The lift arms of a demining machine end in a closed armoured box, the nose. This piece closes it below and at the lower front.

Datum: the box's outer front edge, where the roof plate ends; x forward, z up.

- Outer line: from (0, 0) to a lower corner at (-82, -209), then to the back plate at (-360, -69).
- Side cheeks stand about 647, 649 and 771 mm from the middle at those three places.
- A tilt cylinder, 121 mm across, leaves through the lower front on the middle line, with hoses up to 147 mm either side.
- Two webs, 40 mm either side of the middle, are welded to the rear part and may push 196 kN along it.
- Two legs, 510 mm either side of the middle, are welded to the lower front and round the lower corner. They hold the tool against the cylinder's push.
- Blast and stones come from below.
- Four a year.

This face looks down at the blast, so a seam along its lower corner would be in the worst place. One 10 mm plate of wear steel is bent there instead, through 95 degrees. The inner radius is 30 mm, three times the thickness, as this steel asks.

The edges follow the splayed cheeks: about 1,294 mm wide at the front, 1,298 at the bend and 1,541 at the back.

Cylinder and hoses need a way out. A notch 300 mm wide runs from the front edge down through the bend and 100 mm into the belly, where its corners have a 20 mm radius. The outermost hose has 3 mm left beside it. At the top the end of the roof plate closes the notch.

Beside the notch 998 mm of plate remains, which the whole 196 kN would pull with only 20 MPa. But the webs push behind the notch, and their force must go round it to the legs. The strip behind the notch, 204 mm deep, bends in its own plane: 98 kN from each web, 470 mm inside its leg, makes 46 kNm. On a section modulus of 10 × 204² / 6 = 69,400 mm³ that is about 660 MPa. This steel yields at some 1,100 MPa, so the plate holds even if the belly takes the whole force. The cylinder's pin lies midway between roof and belly, so the roof takes about half, which leaves about 330 MPa.

CAD program (CadQuery, mm):

```python
"""Nose belly. The tilt cylinder and the tool hoses leave through the notch, which runs right through the bend.
Drawn in the machine's coordinates: the datum, the box's outer front edge, lies at x = 1950, z = 1785."""

import math
import cadquery as cq

T = 10  # armour, wear steel 450 HB
BEND = 3  # inner bend radius of wear steel, in thicknesses
ARM_Y = 755
ARM_W = 130
ARM_TOP = [(232, 1530), (1205, 2135), (1390, 2134), (1625, 2068)]
CREASE, CHEEK_ANGLE = [ARM_TOP[-1], (1510, 1757)], 22
NOSE = [ARM_TOP[-1], (1879, 1949), (1950, 1785), (1868, 1576), (1590, 1716)]
NOSE_WINDOW_Y = 150


def polar(r, angle, centre=(0, 0)):
    return centre[0] + r * math.cos(math.radians(angle)), centre[1] + r * math.sin(math.radians(angle))


def heading(a, b):
    return math.degrees(math.atan2(b[1] - a[1], b[0] - a[0]))


def inset(points, d):
    """A closed outline moved by d to the right of its direction."""
    moved = []
    for a, b, c in zip([points[-1], *points], points, [*points[1:], points[0]]):
        turn = (heading(b, c) - heading(a, b) + 180) % 360 - 180
        moved.append(polar(d / math.cos(math.radians(turn / 2)), heading(a, b) + turn / 2 - 90, b))
    return moved


def cheek(point):
    """Half the inner width of the nose at (x, z)."""
    ahead = math.dist(CREASE[1], point) * math.sin(math.radians(heading(*CREASE[::-1]) - heading(CREASE[1], point)))
    return ARM_Y + ARM_W / 2 - T - ahead * math.tan(math.radians(CHEEK_ANGLE))


NOSE_IN = inset(NOSE, T)
NOSE_HALF = [min(cheek(polar(out, heading(*edge) + 90, b)) for edge in ((a, b), (b, c)) for out in (0, T)) - 0.6 * (b == NOSE_IN[0])
             for a, b, c in zip([NOSE_IN[-1], *NOSE_IN], NOSE_IN, [*NOSE_IN[1:], NOSE_IN[0]])]


def lying(a, b):
    """A workplane at a, its x towards b (x, z), its normal to the left of that."""
    along, up = polar(1, heading(a, b)), polar(1, heading(a, b) + 90)
    return cq.Workplane(cq.Plane(origin=(a[0], 0, a[1]), xDir=(along[0], 0, along[1]), normal=(up[0], 0, up[1])))


def facet(a, b, length, half_a, half_b):
    """A flat of the plate from a towards b, half_a and half_b wide to each side at its ends."""
    return (
        lying(a, b)
        .polyline([(0, -half_a), (length, -half_b), (length, half_b), (0, half_a)])
        .close()
        .extrude(T)
    )


front, corner, rear = NOSE_IN[2:]
half_front, half_corner, half_rear = NOSE_HALF[2:]

# the bend takes the same length off both flats
radius = BEND * T
angle = heading(front, corner)
turn = (heading(corner, rear) - angle + 180) % 360 - 180
back = radius * math.tan(math.radians(abs(turn) / 2))
front_length = math.dist(front, corner) - back
rear_length = math.dist(rear, corner) - back
half_start = half_corner + (half_front - half_corner) * back / math.dist(front, corner)
half_end = half_corner + (half_rear - half_corner) * back / math.dist(rear, corner)

front_flat = facet(front, corner, front_length, half_front, half_start)
rear_flat = (
    lying(corner, rear)
    .polyline([(back, -half_end), (back + rear_length, -half_rear), (back + rear_length, half_rear), (back, half_end)])
    .close()
    .extrude(T)
)

# the bend is as wide as the narrower flat beside it
centre = polar(radius, angle - 90, polar(front_length, angle, front))
inner = [polar(radius, angle + 90 + turn * share, centre) for share in (0, 0.5, 1)]
outer = [polar(radius + T, angle + 90 + turn * share, centre) for share in (0, 0.5, 1)]
bend = (
    cq.Workplane("XZ")
    .moveTo(*inner[0])
    .threePointArc(inner[1], inner[2])
    .lineTo(*outer[2])
    .threePointArc(outer[1], outer[0])
    .close()
    .extrude(min(half_start, half_end), both=True)
)

notch = (
    lying(*NOSE[3:])
    .placeSketch(cq.Sketch().rect(200, 2 * NOSE_WINDOW_Y).vertices().fillet(20))
    .extrude(300, both=True)
)

result = bend.union(front_flat).union(rear_flat).cut(notch)
```
